Two greased gears couple the rolls of a mill, and a sheet rim surrounds them. It still needs its outer face. Dimensions are from the point midway between the roll axes.

The rim is 896 wide and 474 high, with its corners cut by 96 at 45°; it is open at the bottom, over a grease pan. The gears end 23 mm behind the face. The roll axes lie 181 to either side. On each, a 170 mm disc turns 3 mm behind the face, and a water union stands out through it. The guard has to go on and off over the unions, which reach 66 mm from their axes. The front roll moves up to 10 mm outward, and on overload it gives way another 12 mm.

A stay for the unions is screwed on with M6, 85 above the axes, in the middle and at 290 to each side. Fitters must be able to check the mesh and the pan without taking off the guard or shutting off the water. 60 a year.

The face is flat, 2 mm DC01, laser cut to the rim's outline and welded to it, then powder coated with it. Rim and face come off as one piece.

Two 140 mm holes let the unions through: 70 mm of radius for parts that reach 66. The 170 mm discs behind close them again, lapping by 15 mm. With the front roll moved 10 mm outward, 5 mm of lap is still left. After an overload it can stand 22 mm out, and the disc then leaves a slit of up to 7 mm. The gear is 25 mm behind the outside of the face there; a slot of up to 8 mm needs 20 mm (ISO 13857).

Mesh and pan are checked through an opening 140 wide and 200 high, from 10 mm above the axes to 190 below. It lies between the unions, so they and their hoses stay connected.

Sheet of 2 mm is too thin for an M6 thread. Seven 8.7 mm holes take pressed-in clinch nuts instead, three for the stay and four for the cover that shuts the opening while the mill runs. The screws can then be worked from outside, with nobody holding a nut among the gears.

CAD program (FreeCAD, mm):

```python
"""Gear guard face."""

import FreeCAD as App
import Part
from FreeCAD import Vector

SIDES = (-1, 1)
ROLL_D = 360
NIP = 2
ROLL_Y = (ROLL_D + NIP) / 2
GEAR_GUARD = (896, 474)
GEAR_GUARD_CORNER = 96
UNION_HOLE = 140
GEAR_HATCH, GEAR_HATCH_AT, HATCH_LAP = (140, 200), (0, -90), 24  # over the mesh and the pan
STAY_SCREWS = [(y, 85) for y in (-290, 0, 290)]
SHEET = 2
BEND_R = 2
CLINCH = {4: (5.4, 7.9, 2), 5: (6.4, 8.7, 2), 6: (8.7, 11, 4)}  # hole, body and height


def shifted(points, du, dv):
    return [(u + du, v + dv) for u, v in points]


def both_sides(half):
    """A symmetric outline from its right half."""
    return [*half, *[(-x, y) for x, y in reversed(half)]]


def prism(corners, r, z, length):
    """An outline extruded along z, with its corners rounded."""
    points = [Vector(x, y, z) for x, y in corners]
    solid = Part.Face(Part.makePolygon(points + points[:1])).extrude(Vector(0, 0, length))
    upright = [e for e in solid.Edges if e.BoundBox.ZLength > length / 2]
    return solid.makeFillet(r, upright)


def drills(d, points):
    """Cylinders that go right through the sheet."""
    return [Part.makeCylinder(d / 2, 3 * SHEET, Vector(x, y, -2 * SHEET)) for x, y in points]


def hatch_screws(opening):
    return [(u * (opening[0] + HATCH_LAP) / 2, v * (opening[1] + HATCH_LAP) / 2) for u in SIDES for v in SIDES]


def hatch(opening, place):
    """An opening in a sheet, with holes for the clinch nuts of its cover."""
    u, v = opening[0] / 2, opening[1] / 2
    corners = shifted([(-u, -v), (u, -v), (u, v), (-u, v)], *place)
    return [
        prism(corners, 10, -2 * SHEET, 3 * SHEET),
        *drills(CLINCH[6][0], shifted(hatch_screws(opening), *place)),
    ]


def gear_guard_line():
    """Round both connecting gears from one end of the gear pan to the other, seen from outside."""
    (w, h), corner = GEAR_GUARD, GEAR_GUARD_CORNER
    return both_sides([(w / 2 - corner, -h / 2), (w / 2, corner - h / 2), (w / 2, h / 2 - corner), (w / 2 - corner, h / 2)])


def make_gear_guard_face():
    """Slides over the unions; the discs on the roll axes shut its holes."""
    face = prism(gear_guard_line(), SHEET + BEND_R, -SHEET, SHEET)
    return face.cut([
        *drills(UNION_HOLE, [(s * ROLL_Y, 0) for s in SIDES]),
        *drills(CLINCH[6][0], STAY_SCREWS),
        *hatch(GEAR_HATCH, GEAR_HATCH_AT),
    ])


result = make_gear_guard_face()
Part.show(result)
```
